- The sheet under the two lower ports of a four-port SFP+ block; it closes the shield and lies on the circuit board.
- Datum: board top, the block's middle, its mouth; y inward, mm.
- Side walls, 0.25 thick, inner faces at x ±14.125. Notches in them, 3.2 wide at y 11, 18, 25, 32, are open downward and 0.3 high.
- A middle wall stands on the sheet; its legs, 1 x 0.25, pass down into the board at y 14.5 and 28.5. From y 37.5 on it reaches the board itself.
- The board starts at y 10.5. Ahead of it, at y 1.5-2.3, the case's bare window edge lies 0.65 below the sheet and must be touched for earth.
- Ports are centred at x ±7.125. Their modules latch at the top, so they have to be held up.
- 8,000 a year, fitted from below before soldering.

This sheet has two spring jobs, earthing downward and lifting modules upward, so it is 0.25 mm nickel silver from a progressive die. The plate is 28.25 x 37 mm and ends just before the middle wall comes down to the board. Eight tabs, 3 mm wide, fill the notches in the side walls. Once the block is soldered, the board keeps them there. Two 1.5 mm holes let the middle wall's legs through.

Under each port there are three fingers, 1.6 mm wide. The outer two bend down ahead of the board's edge and are pressed back 0.27 mm by the window. The middle one is lanced the other way. It stays attached near the mouth and rises at 3° over 11 mm, so its free end stands about 0.6 mm up. An entering module runs up a ramp instead of hitting an edge, and is pushed against its latch.

A 0.3 mm slot runs along both sides of the middle finger and round its free end. Without it, the finger would stay joined to the sheet up to about y 5.5, where it has risen clear, and only some 6 of its 11 mm could spring. The slot starts at y 1, 0.3 mm behind the foot of the ramp, so the root keeps nearly the sheet's full thickness and 10.7 mm can spring.

The model, in FreeCAD:

```python
"""Cage floor."""

import math

import FreeCAD as App
import Part
from FreeCAD import Vector

PRESS = 0.3
CAGE_T = 0.25
SFP_W = 14
CAGE_W = 2 * SFP_W + 3 * CAGE_T
SFP_X = [s * (SFP_W + CAGE_T) / 2 for s in (-1, 1)]
PLATE_L = 37
TAB_W = 3
TAB_Y = (11, 18, 25, 32)
TAB_PLAY = 0.1
LEG_W = 1
LEG_Y = (14.5, 28.5, 40, 50)
CAGE_PLAY, FINGER_W, FINGER_X, FINGER_Y, FINGER_L, FINGER_RISE = 0.65, 1.6, (-4, 0, 4), 0.7, 11, 3
LEAF_GAP = 0.3
LEAF_R = 0.5
PANEL_FINGER = [(10, 0), (9, 0), (2.1, CAGE_PLAY + PRESS), (1.2, 0.35)]  # from root to tip; it presses on the front wall's window


def folded(points, t, r):
    """The section of a bent sheet, from its middle line."""
    corners = [Vector(0, y, z) for y, z in points]
    ways = [(b - a).normalize() for a, b in zip(corners, corners[1:])]

    # ends of the straight stretches, each with its direction
    line = [(corners[0], ways[0])]
    for corner, u, v in zip(corners[1:], ways, ways[1:]):
        setback = (r + t / 2) * math.tan(u.getAngle(v) / 2)
        line += [(corner - u * setback, u), (corner + v * setback, v)]
    line.append((corners[-1], ways[-1]))

    left = [(p + Vector(0, -d.z, d.y) * (t / 2), d) for p, d in line]
    right = [(p - Vector(0, -d.z, d.y) * (t / 2), d * -1) for p, d in reversed(line)]

    edges = []
    for side, other in ((left, right), (right, left)):
        for i, ((a, u), (b, v)) in enumerate(zip(side, side[1:])):
            if i % 2 == 0:
                edges.append(Part.LineSegment(a, b).toShape())
            else:
                rise = (b - a).Length / 2 * math.tan(u.getAngle(v) / 4)
                middle = (a + b) * 0.5 + (u - v).normalize() * rise
                edges.append(Part.Arc(a, middle, b).toShape())
        edges.append(Part.LineSegment(side[-1][0], other[0][0]).toShape())
    return Part.Face(Part.Wire(edges))


def make_leaf(width, line):
    section = folded(line, CAGE_T, LEAF_R)
    return section.translated(Vector(-width / 2, 0, 0)).extrude(Vector(width, 0, 0))


def make_strip(width, y, length):
    """A flat piece of the sheet, centred on x = 0 and starting at y."""
    return Part.makeBox(width, length, CAGE_T, Vector(-width / 2, y, 0))


floor = make_strip(CAGE_W - 2 * CAGE_T, 0, PLATE_L)
floor = floor.multiFuse([make_strip(CAGE_W + 2 * TAB_PLAY, y - TAB_W / 2, TAB_W) for y in TAB_Y])
for y in [y for y in LEG_Y if y < PLATE_L]:  # for the divider's legs
    floor = floor.cut(Part.makeCylinder(LEG_W / 2 + 0.25, 3 * CAGE_T, Vector(0, y, -CAGE_T)))
floor = floor.removeSplitter()

# springs of the cage, cut free as far as FINGER_Y and bent downwards
leaf = make_leaf(FINGER_W, PANEL_FINGER).rotated(Vector(0, 0, 0), Vector(0, 1, 0), 180)
window = make_strip(FINGER_W + 2 * LEAF_GAP, FINGER_Y, PANEL_FINGER[0][0] - FINGER_Y)
for x in [x + dx for x in SFP_X for dx in FINGER_X if dx]:
    floor = floor.cut(window.translated(Vector(x, 0, 0)))
    floor = floor.fuse(leaf.translated(Vector(x, 0, CAGE_T / 2)))

# the middle ones press the lower modules up against their latches
finger = make_strip(FINGER_W, FINGER_Y, FINGER_L)
raised = finger.rotated(Vector(0, FINGER_Y, CAGE_T / 2), Vector(1, 0, 0), FINGER_RISE)
# starts behind the finger's root, which stays joined to the sheet
slot = make_strip(FINGER_W + 2 * LEAF_GAP, FINGER_Y + LEAF_GAP, FINGER_L)
for x in SFP_X:
    floor = floor.cut(slot.translated(Vector(x, 0, 0)))
    floor = floor.fuse(raised.translated(Vector(x, 0, 0)))

result = floor.removeSplitter()
Part.show(result)
```
